Design the piston of a vertical lift cylinder, stroke 110 mm, for an AGV drive unit. Its rod points down. Heights are from the rod's shoulder.
- Bore 220. Oil at 6.3 MPa, 10 at relief, on either side.
- Rod: 139.9, with a neck of 104.9 up to 22, then an M100 × 3 thread to 70. An O-ring seals on the neck.
- With the lift down, the piston stops against a flat head 75 up. An 8 mm oil port opens in the bore wall 70 up, and must not be covered.
- With it extended, the bore widens below 15 up, where no seal may run. The rod side's 8 mm oil port opens there, 6 up, and must not be covered either. The piston then lands on a ring, 143 to 196 across.
- Side force up to 48 kN, an estimate.
- 120 a year.

At relief the oil pushes with 10 × 38,000 = 380 kN. The rod's shoulder takes it on 6,380 mm², or 60 MPa, which suits C45. All seats are round, so it is turned from tube, with the seats in one set-up.

The seal groove is 8.2 wide and centred 23 up. Its lower edge is at 18.9, so the seal stays out of the widened bore. Up to 11 the piston is only 208 across, which leaves the lower oil port open. Above it a 30 mm wear band takes the side force: 48,000 / (220 × 30) = 7 MPa. The body is 219.2, so steel doesn't touch the bore.

The body ends 66 up, just below the upper oil port. A boss, 124 across and 9 high, reaches the head, so oil can spread over the face at once. A slot of 20 × 4 across the boss lets it inside as well. Without it, that area would not help to start the lift.

Two 10 mm holes take a pin spanner.

The model, in build123d:

```python
"""Piston."""

from build123d import *

BAND_T = 1.5
BAND_PLAY = 0.2
BORE = 220
PISTON_H = 75
PISTON_STEP_D = 208
PISTON_GAP = 0.8
PISTON_SEAL = (199, 8)
PISTON_BAND_W = 30
PISTON_BOSS_D, PISTON_BOSS_H, PISTON_SEAL_AT, PISTON_BAND_AT = 124, 9, 23, 48
PISTON_SLOT_W, PISTON_SLOT_DEPTH = 20, 4  # lets the oil inside the boss while that lies on the head
ROD_NECK_D = 105
ROD_NECK_H = 22
ROD_THREAD = (100, 3)
DOWN = (Align.CENTER, Align.CENTER, Align.MAX)


def circle_of(r, count, first=0):
    return [polar(r, first + 360 * k / count) for k in range(count)]


def at(points, z, from_below=False):
    """Places on the level z, their +Z pointing out of the metal."""
    return Locations(*[Location((x, y, z), (180 if from_below else 0, 0, 0)) for x, y in points])


def hole(d, depth):
    Cylinder(d / 2, depth, align=DOWN, mode=Mode.SUBTRACT)


def half_section(points):
    """The sketch of a turned piece from its (radius, height) corners."""
    with BuildSketch(Plane.XZ) as sketch:
        with BuildLine():
            Polyline(*points, close=True)
        make_face()
    return sketch.sketch


def groove(d_from, d_to, middle, width):
    """Turns a ring groove."""
    revolve(half_section([(d_from / 2, middle - width / 2), (d_to / 2, middle - width / 2), (d_to / 2, middle + width / 2), (d_from / 2, middle + width / 2)]), Axis.Z, mode=Mode.SUBTRACT)


PISTON_D = BORE - PISTON_GAP
PISTON_OUTSIDE = [(PISTON_STEP_D / 2, 0), (PISTON_STEP_D / 2, 11), (PISTON_D / 2, 11), (PISTON_D / 2, PISTON_H - PISTON_BOSS_H), (PISTON_BOSS_D / 2, PISTON_H - PISTON_BOSS_H), (PISTON_BOSS_D / 2, PISTON_H)]
PISTON_INSIDE = [(ROD_THREAD[0] / 2, PISTON_H), (ROD_THREAD[0] / 2, ROD_NECK_H + 2), (ROD_NECK_D / 2, ROD_NECK_H + 2), (ROD_NECK_D / 2, 3), (ROD_NECK_D / 2 + 1, 0)]
PISTON_GROOVES = [(PISTON_SEAL[0], PISTON_SEAL_AT, PISTON_SEAL[1] + BAND_PLAY), (BORE - 2 * BAND_T, PISTON_BAND_AT, PISTON_BAND_W + BAND_PLAY)]
SPANNER_HOLES, SPANNER_HOLE = circle_of(80, 2), (10, 12)

with BuildPart() as part:
    revolve(half_section(PISTON_OUTSIDE + PISTON_INSIDE), Axis.Z)
    for d, middle, width in PISTON_GROOVES:
        groove(d, BORE, middle, width)
    with Locations((0, 0, PISTON_H)):
        Box(PISTON_SLOT_W, BORE, PISTON_SLOT_DEPTH, align=DOWN, mode=Mode.SUBTRACT)
    with at(SPANNER_HOLES, PISTON_H - PISTON_BOSS_H):
        hole(*SPANNER_HOLE)

result = part.part
```
